Users pull a steel lever on a bench shear with 300 N in ordinary work and 700 N at times, often with oily gloves, and the bare bar is too thin to hold. Design the piece that covers its end: the bar is 28 × 8 mm with 0.5 mm corners and a square-cut end, the pull acts across the 28 mm width, and the cover must stay on without tools or glue yet be replaceable. The yearly need is 2,000.

Oil rules out natural rubber, so the grip is moulded in NBR. Its socket is 27.2 × 7.2 mm, 0.8 mm under the bar both ways. Pushed on, it stretches and holds by its own squeeze, and a worn one can be pulled off.

The length is 136 mm, enough for a gloved hand with some room to shift. The socket is 132 mm deep, and the closed end, 4 mm thick, covers the sawn edge of the bar.

Outside it measures 36 × 16 mm at the mouth, with 4 mm corner radii, which spreads the pull over the fingers far better than an 8 mm bar. The outside tapers by 0.6° a side towards the closed end, so that it leaves the mould. The wall goes from 4.4 mm at the mouth to about 3 mm, even enough to cure alike. A 2 mm radius rounds the closed end.

The part in CadQuery (millimetres):

```python
"""Grip."""

import cadquery as cq

EDGE_R = 2
HANDLE_W = 28
HANDLE_T = 8
HANDLE_R = 0.5
GRIP_L, GRIP_WALL, GRIP_DRAFT, GRIP_STRETCH = 136, 4, 0.6, 0.8

outline = (
    cq.Sketch()
    .rect(HANDLE_W + 2 * GRIP_WALL, HANDLE_T + 2 * GRIP_WALL)
    .vertices()
    .fillet(GRIP_WALL)
)
grip = (
    cq.Workplane("XY")
    .placeSketch(outline)
    .extrude(GRIP_L, taper=GRIP_DRAFT)
    .faces(">Z")
    .edges()
    .fillet(EDGE_R)
)

# stretched over the handle
bore = (
    cq.Workplane("XY")
    .rect(HANDLE_W - GRIP_STRETCH, HANDLE_T - GRIP_STRETCH)
    .extrude(GRIP_L - GRIP_WALL)
    .edges("|Z")
    .fillet(HANDLE_R)
)

result = grip.cut(bore)
```
